- Closes the hollow head of a hand-held water gun for good, and gives it a smooth top.
- Datum: the barrel's axis (x = 0, toward the grip positive) and the head's flat top (z = 0).
- The head's top is a round-ended oblong, 18 mm wide, from x = -9 to 25. It is polypropylene.
- The opening in it is 13.4 mm wide, from x = -6.7 to 21.3, with round ends. A closed 15 mm tube centred on x = 26 stands in its rear end, level with the top.
- Inside the opening, nothing else rises above z = -7.
- The hollow is dry: no water pressure acts on this part.
- It is held in wet hands, knocked against glassware and wiped with 70% ethanol.
- 2,000 a year.

The crown has only to stay shut and feel smooth. Polypropylene matches the head, so the two can be welded ultrasonically without glue.

Outside it continues the head's 18 x 34 mm outline and rises 8 mm, drawing in toward the top and most of all on the grip side. A 3.5 mm radius rounds the top edge.

Below, a 3 mm lip enters the opening. Its tip has 0.11 mm of clearance a side, as the opening narrows slightly downward, and pilots the part. From 1.4 mm depth up to the joint it is 0.3 mm a side too large, and this step shears and melts into the wall. The lip's rear follows the opening's wall and hollows round the 15 mm tube, with the same pilot and 0.3 mm step, so that the weld runs all round. A plain round end would meet the tube only at its middle, and leave the opening's wall from about x = 14 on, by up to 2.1 mm at the corners beside the tube. Behind that the crown would only lie on the head, unwelded, and water and ethanol could creep into the hollow and stay there.

The inside is cored to leave 2.5 mm at the top, which keeps the top from sinking. The walls beside the core stay up to 4 mm thick; they need a long holding pressure, and may still sink slightly. It draws straight along z, without side cores.

The model, in CadQuery:

```python
"""Crown. The head's flat top, the brief's z = 0, lies here at z = 72 (HEAD_TOP)."""

import cadquery as cq

PLASTIC = 2.5
BARREL_D = 18
HEAD_TOP = 72
CROWN = [(HEAD_TOP, BARREL_D, -9, 25), (76, 17.5, -8.7, 18), (80, 16, -7.5, 12.5)]  # z, width, from x, to x
HEAD_ROOM = [(38, 12.6, -6.3, 20.9), (HEAD_TOP, 13.4, -6.7, 21.3)]
WELD_LIP = (3, 1.3)  # the lip's depth, and how far its inside lies within the opening's outline
MELT = 0.3  # the shear joint's interference a side, which melts away
VALVE_X = 26
CHAMBER_D = 12
TUBE_D = CHAMBER_D + 3  # the closed tube in the opening's rear end


def lofted(rows, ruled=False):
    """A body through round-ended sections: rows of (station, width, from, to)."""
    sections = [
        cq.Workplane("XY", origin=((low + high) / 2, 0, station)).slot2D(high - low, width).val()
        for station, width, low, high in rows
    ]
    return cq.Workplane(obj=cq.Solid.makeLoft(sections, ruled))


def weld_lip(mouth, *steps):
    """Rows within a mouth of the body, from steps of (depth, inset)."""
    station, width, low, high = mouth
    return [(station - depth, width - 2 * inset, low + inset, high - inset) for depth, inset in steps]


def clear_of_tube(body, *steps):
    """Hollows a body's rear round the closed tube, from steps of (depth, inset)."""
    tube = (HEAD_TOP, TUBE_D, VALVE_X - TUBE_D / 2, VALVE_X + 2 * TUBE_D)  # a slot whose front end is the tube's round
    return body.cut(lofted(weld_lip(tube, *[(depth, -inset) for depth, inset in steps]), ruled=True))


LIP_OUTSIDE = (WELD_LIP[0], 0.15), (1.8, 0.05), (1.4, -MELT), (0, -MELT)  # a pilot, then the step that shears and melts
LIP_INSIDE = WELD_LIP, (0, WELD_LIP[1])

mouth = HEAD_ROOM[-1]
lip = clear_of_tube(lofted(weld_lip(mouth, *LIP_OUTSIDE), ruled=True), *LIP_OUTSIDE)
core = clear_of_tube(
    lofted(weld_lip(mouth, *LIP_INSIDE) + [(CROWN[-1][0] - PLASTIC, 9, -4.5, 11)], ruled=True),
    WELD_LIP,
    (HEAD_TOP - CROWN[-1][0], WELD_LIP[1] + 0.2),  # leans 1 degree, to draw
)
crown = (
    lofted(CROWN)
    .faces(">Z")
    .edges()
    .fillet(3.5)
    .union(lip)
    .cut(core)
)

result = crown
```
